For lettering, a robot holds a brush on a short post. An adapter joins that post to the robot's standard tool flange.

Datum: flange face and axis; positive away from the robot; mm.
- Flange: 80 across; recess 31.5 H7, 6 deep; four M6 threads on a circle of 50, at 45°; a 6 H7 pin hole at radius 25, 90°.
- Post: 28 across, on the axis, with an M8 thread in its foot. Its screw comes from the flange's side, and its head is 13 across and 8 high.
- The brush must come back to the same place and angle after a tool change, with no loose pieces.
- Load: a holder of about 0.8 kg, and 10 N at the brush tip, 276 from the axis.
- Indoors, ink and water.
- 300 a year.

Everything centres on one axis, so this is a turned disc of 6061, which ink and water don't rust. At 78 mm across it stays just inside the flange.

A 5 mm spigot of 31.48 mm enters the flange's recess and sets the centre. It also makes room for the post's screw: the 8 mm head sits in a 15 mm counterbore that runs through the spigot, and ends 0.5 mm short of its face. The plate itself need be only 6 mm thick, with 2.5 mm of it clamped between head and post. The brush asks for 10 N × 0.276 m = 2.8 N m, which is little for an M8.

For the angle, a hole of 5.98 mm is reamed through at radius 25. A locating pin is pressed into it and stays with the plate when the tool comes off. Its free end is a diamond of 5.97 mm with the lands square to the radius, so it slides into the flange's 6 H7 hole and sets the angle without fighting the spigot; a plain 6 m6 dowel could bind there. Four plain 6.6 mm holes take the M6 screws, whose heads clear the post by 6 mm.

The part in FreeCAD (millimetres):

```python
"""Tool plate."""

import math
import FreeCAD as App
import Part
from FreeCAD import Vector

EDGE = 0.3  # edge break of the turned section
FIT = 0.02  # play of a pilot in its H7 bore
PRESS = 0.02  # a pressed pin's hole is reamed so much under, and the pin is set in retaining compound
CLEARANCE = {3: 3.4, 4: 4.5, 5: 5.5, 6: 6.6, 8: 9, 10: 11, 12: 13.5, 16: 18}


def polar(r, angle):
    return (r * math.cos(math.radians(angle)), r * math.sin(math.radians(angle)))


def ring(pcd, count, start=0):
    return tuple(polar(pcd / 2, start + k * 360 / count) for k in range(count))


FLANGE_RECESS = (31.5, 6)
FLANGE_PIN = (6, 12)
TOOL_SCREW_M, TOOL_SCREWS_AT, TOOL_PIN_AT = 6, ring(50, 4, 45), ((0, 25),)
TOOL_PLATE_D, TOOL_PLATE_T = 78, 6


def drill(points, d):
    """Cutters for like holes through the plate."""
    return [Part.makeCylinder(d / 2, TOOL_PLATE_T + 1, Vector(x, y, -0.5)) for x, y in points]


def spun(points):
    """A solid of revolution about Z from corners (radius, level)."""
    corners = [Vector(r, 0, z) for r, z in points]
    face = Part.Face(Part.makePolygon(corners + corners[:1]))
    return face.revolve(Vector(0, 0, 0), Vector(0, 0, 1), 360)


start = 1 - FLANGE_RECESS[1]
pilot_r = (FLANGE_RECESS[0] - FIT) / 2
plate_r = TOOL_PLATE_D / 2
head_r, head_z = 15 / 2, 3.5
bore_r = CLEARANCE[8] / 2

TOOL_PLATE_SECTION = (
    # outside, by rising level
    (pilot_r - EDGE, start),
    (pilot_r, start + EDGE),
    (pilot_r, 0),
    (plate_r - EDGE, 0),
    (plate_r, EDGE),
    (plate_r, TOOL_PLATE_T - EDGE),
    (plate_r - EDGE, TOOL_PLATE_T),
    # inside, by falling level
    (bore_r + EDGE, TOOL_PLATE_T),
    (bore_r, TOOL_PLATE_T - EDGE),
    (bore_r, head_z + EDGE),
    (bore_r + EDGE, head_z),
    (head_r, head_z),
    (head_r, start + EDGE),
    (head_r + EDGE, start),
)
TOOL_PLATE_HOLES = {
    "flange": drill(TOOL_SCREWS_AT, CLEARANCE[TOOL_SCREW_M]),
    "pin": drill(TOOL_PIN_AT, FLANGE_PIN[0] - PRESS),
}

part = spun(TOOL_PLATE_SECTION)
for holes in TOOL_PLATE_HOLES.values():
    part = part.cut(holes)

result = part
Part.show(result)
```
